This is the fixed half of the mower's cutting-height adjuster. A cup with the cutter motor hangs in it and screws up and down.

Heights are from the tub's deck, radii from the cutter's axis, angles from straight ahead. The cup is 38.3 mm in radius and has three lugs, 6 mm in diameter, reaching out to 44 mm, at 60, 180 and 300° in mid position. Turning 45° each way on a right-hand 120 mm lead moves their axes from 16 to 46 mm, and there the turn must end. A ring closes the top at 53 mm, and its three teeth reach down to 3.5 mm above the path of the lugs' axes; its 3.9 mm holes lie at radius 45.8, at 0, 120 and 240°. The deck has pilots for 3.5 mm screws at radius 49, at 60, 180 and 300°, inside a raised rim of radius 55.25. A lip seal in a recess of radius 41.5 must be covered.

The cup weighs 9 N with all that hangs on it, and is turned with up to 1.5 N m. Damp, 20,000 a year.

Three lugs on a steep helix ask for three ramps. I leave them open to the top, so that the mould needs no slide; the ring closes them later. Glass-filled nylon, injection moulded, keeps the ramps stiff.

Each ramp lies 3.5 mm under the lug's axis and runs 4.4° past the 45° setting. At 41 mm radius that is 3.1 mm, just over the lug's own radius, so the ramp's end is the stop.

The wall between two ramps carries an 8 mm post for the ring's screw, cored from below to keep the plastic even. The tube starts at 38.6 mm inside and tapers from 3.9 mm of wall at the foot to 2.8 mm at the top, with 0.6° of draft on both faces.

A 3 mm flange of 55 mm radius takes the deck screws and covers the lip seal. One flat, 1 mm deep, keeps the gate's stub off the deck's rim.

The part in build123d (millimetres):

```python
"""Height drum. Three helical ramps, with a wall between each two that ends the turn, and a post on it that carries the ring.

Z counts from the ground: the deck's upper face, from which the brief gives its heights, lies at FLOOR_Z = 93.
"""

import math
from build123d import *

WALL = 3  # the tub's deck, and this drum's flange
DRAFT = 1
CORE_DRAFT = 0.6
GATE_ROOM = 1  # for what is left of a gate
BOSS, PILOT, CLEAR = 7.5, 2.8, 3.9  # for 3.5 tapping screws
DECK_Z = 90
LUG_Z = 124
LUG_R = 44
LUGS = 3
LUG_TURN = 60
LEAD = 120
HEIGHT_TURN = 45
DRUM_R = (38.6, 42.5)
DRUM_FLANGE_R = 55
DRUM_TOP = 146
DRUM_SCREW_R = 49
DRUM_POST_R = 45.8
FLOOR_Z = DECK_Z + WALL


def slope(degrees):
    return math.tan(math.radians(degrees))


def block(x0, x1, y0, y1, z0, z1):
    return Solid.make_box(x1 - x0, y1 - y0, z1 - z0, Plane((x0, y0, z0)))


def turned(*profile):
    """A profile of (radius, z), revolved about Z."""
    return Solid.revolve(Face(Wire.make_polygon([(r, 0, z) for r, z in profile])), 360, Axis.Z)


def rod(d, z0, z1):
    return Solid.make_cylinder(d / 2, z1 - z0, Plane.XY.offset(z0))


def boss(d, root, tip, draft=CORE_DRAFT):
    """A drafted boss or core pin, d across at its tip."""
    return turned((0, root), (d / 2 + abs(tip - root) * slope(draft), root), (d / 2, tip), (0, tip))


def pilot(d, mouth, end):
    """A cored screw hole with a lead-in."""
    lead = mouth + math.copysign(0.6, end - mouth)
    return turned((0, mouth), (d / 2 + 0.4, mouth), (d / 2, lead), (d / 2 - abs(end - lead) * slope(CORE_DRAFT), end), (0, end))


def ramp(above, top, spare):
    """The room over one lug's helical path, from that far above its axis up to top."""
    reach, sections = HEIGHT_TURN + spare, []
    for k in range(9):
        angle = reach * (k / 4 - 1)
        z = LUG_Z + above + LEAD * angle / 360
        lean = (k / 4 - 1) * (top - z) * slope(DRAFT)
        corners = [(DRUM_R[0] - 2, 0, z), (LUG_R + 1, 0, z), (LUG_R + 1, lean, top), (DRUM_R[0] - 2, lean, top)]
        sections.append(Wire.make_polygon(corners).rotate(Axis.Z, angle))
    return Solid.make_loft(sections)


flange = FLOOR_Z + WALL
lean = (DRUM_TOP - FLOOR_Z) * slope(CORE_DRAFT)
with BuildPart() as drum:
    add(turned((DRUM_R[0], FLOOR_Z), (DRUM_FLANGE_R, FLOOR_Z), (DRUM_FLANGE_R, flange), (DRUM_R[1], flange), (DRUM_R[1] - lean, DRUM_TOP), (DRUM_R[0] + lean, DRUM_TOP)))
    with PolarLocations(0, LUGS, LUG_TURN):
        add(ramp(-3.5, DRUM_TOP + 2, 4.4), mode=Mode.SUBTRACT)
    with PolarLocations(DRUM_POST_R, LUGS):
        add(boss(BOSS + 0.5, flange, DRUM_TOP))
        add([pilot(PILOT, DRUM_TOP, DRUM_TOP - 11), boss(4, FLOOR_Z, DRUM_TOP - 13)], mode=Mode.SUBTRACT)
    with PolarLocations(DRUM_SCREW_R, LUGS, LUG_TURN):
        add(rod(CLEAR, FLOOR_Z, flange), mode=Mode.SUBTRACT)
    add(block(DRUM_FLANGE_R - GATE_ROOM, DRUM_FLANGE_R, -DRUM_FLANGE_R, DRUM_FLANGE_R, FLOOR_Z, flange), mode=Mode.SUBTRACT)  # a flat keeps the gate off the tub's rim

result = drum.part
```
